- One of four feet that carry a 94 kg blower on its base frame.
- Datum: sole plane, and the vertical face of the blower's end plate that the foot bolts to.
- The end plate offers a flat pad from about 75 to 102.5 mm above the sole. Nothing may stand higher against it.
- Two M10 screws enter the pad 88 mm above the sole, 28 mm apart.
- An M10 bolt holds the foot to the frame; its place along the shafts varies by a few millimetres.
- Belt pull and weight load the worst foot with 4.2 kN down or 3.8 kN up, and 1.4 kN sideways.
- The four soles must be brought level at assembly.
- Damp, dusty rooms.
- 2,400 a year.

At 2,400 a year a casting beats a welded bracket, so the foot is sand-cast, in ductile iron: an angle with a gusset at each side, all drawn in one direction. Only the back, its top edge, the sole, slot and screw seats are machined. The top edge is milled square at 101.5 mm, 1 mm short of the pad's upper end. Levelling can use 0.5 mm of that, and 0.5 mm is left for machining tolerances. An edge left as cast at 102 mm would have only the 0.5 mm for levelling, with nothing left for the spread of a sand casting.

The sole is at least 10 mm thick, and its 12 x 22 mm slot gives the M10 bolt 6 mm each way along the shafts. Clearance holes of 11 mm let the foot shift about 0.5 mm on its screws, so all four can be set on a flat plate before tightening.

With the bolt at the slot's outer end, 36 mm from the back, 4.2 kN bends the back with 151 N m. The gussets stop 68 mm up. Above them, across the two screw seats, this gives about 225 MPa. That is nine tenths of the strength of a good grey iron, too close for a brittle metal, so the foot is cast in ductile iron EN-GJS-500-7, which yields at 320 MPa. This is the foot's weakest place and must be tested. The two screws share about 11 kN.

The model, in FreeCAD:

```python
"""Foot, cast in ductile iron EN-GJS-500-7."""

from math import radians, tan

import FreeCAD as App
import Part
from FreeCAD import Vector

AXIS_HEIGHT = 200
DRAFT = 1.5
FILLET = 3
FOOT_WIDTH = 76
FOOT_HEIGHT = 101.5  # milled, 1 mm short of the pad's upper end
FOOT_LENGTH = 48
FOOT_BACK = 9
FOOT_SOLE = 10
GUSSET, GUSSET_HEIGHT, GUSSET_LENGTH = 10, 68, 33
SLOT_WIDTH, SLOT_LENGTH, SLOT_Z = 12, 22, 30  # for M10 holding-down bolts
FOOT_SCREW_Y, FOOT_SCREW_PITCH, FOOT_BORE_D, FOOT_SEAT = 112, 28, 18, 5  # the play of the screws lets the feet be levelled
FOOT_SCREW = (10, 30)
CLEARANCE = {6: 6.6, 8: 9, 10: 11}


def prism(points, direction):
    return Part.Face(Part.makePolygon(points + points[:1])).extrude(direction)


def foot_casting():
    """An angle with a gusset at each side, drawn from the sand along Z; Y = 0 is the sole."""
    lean = FOOT_LENGTH * tan(radians(DRAFT))
    bay_width = FOOT_WIDTH - 2 * GUSSET
    bay_y = FOOT_SOLE + lean + FOOT_HEIGHT / 2

    def bay_section(grow, z):
        x = bay_width / 2 + grow
        y = FOOT_HEIGHT / 2 + grow
        return Part.makePolygon([
            Vector(-x, bay_y - y, z),
            Vector(x, bay_y - y, z),
            Vector(x, bay_y + y, z),
            Vector(-x, bay_y + y, z),
            Vector(-x, bay_y - y, z),
        ])

    bay = Part.makeLoft(
        [bay_section(0, FOOT_BACK), bay_section(lean, FOOT_BACK + FOOT_LENGTH)],
        True,
        True,
    )
    bay = bay.makeFillet(FILLET, bay.Edges)

    def sole_top(z):
        return Vector(-FOOT_WIDTH, FOOT_SOLE + lean * (1 - (z - FOOT_BACK) / FOOT_LENGTH), z)

    drafted_sides = prism(
        [
            Vector(-FOOT_WIDTH / 2, 0, 0),
            Vector(FOOT_WIDTH / 2, 0, 0),
            Vector(FOOT_WIDTH / 2 - lean, 0, FOOT_LENGTH),
            Vector(-FOOT_WIDTH / 2 + lean, 0, FOOT_LENGTH),
        ],
        Vector(0, FOOT_HEIGHT, 0),
    )
    angle = prism(
        [
            Vector(-FOOT_WIDTH, 0, 0),
            Vector(-FOOT_WIDTH, FOOT_HEIGHT, 0),
            Vector(-FOOT_WIDTH, FOOT_HEIGHT, FOOT_BACK),
            Vector(-FOOT_WIDTH, GUSSET_HEIGHT, FOOT_BACK),
            sole_top(GUSSET_LENGTH),
            sole_top(FOOT_LENGTH),
            Vector(-FOOT_WIDTH, 0, FOOT_LENGTH),
        ],
        Vector(2 * FOOT_WIDTH, 0, 0),
    )
    return angle.common(drafted_sides).cut(bay).removeSplitter()


slot_r = SLOT_WIDTH / 2
slot_low = SLOT_Z - (SLOT_LENGTH - SLOT_WIDTH) / 2
slot_high = SLOT_Z + (SLOT_LENGTH - SLOT_WIDTH) / 2
slot_outline = [
    Part.LineSegment(Vector(slot_r, 0, slot_low), Vector(slot_r, 0, slot_high)),
    Part.Arc(
        Vector(slot_r, 0, slot_high),
        Vector(0, 0, slot_high + slot_r),
        Vector(-slot_r, 0, slot_high),
    ),
    Part.LineSegment(Vector(-slot_r, 0, slot_high), Vector(-slot_r, 0, slot_low)),
    Part.Arc(
        Vector(-slot_r, 0, slot_low),
        Vector(0, 0, slot_low - slot_r),
        Vector(slot_r, 0, slot_low),
    ),
]
slot = Part.Face(Part.Wire([c.toShape() for c in slot_outline])).extrude(
    Vector(0, 2 * FOOT_SOLE, 0)
)

foot = foot_casting().cut(slot)
for x in (-FOOT_SCREW_PITCH / 2, FOOT_SCREW_PITCH / 2):
    y = AXIS_HEIGHT - FOOT_SCREW_Y
    hole = Part.makeCylinder(CLEARANCE[FOOT_SCREW[0]] / 2, FOOT_BACK, Vector(x, y, 0))
    bore = Part.makeCylinder(FOOT_BORE_D / 2, FOOT_BACK - FOOT_SEAT, Vector(x, y, FOOT_SEAT))
    foot = foot.cut(hole).cut(bore)

result = foot.removeSplitter()
Part.show(result)
```
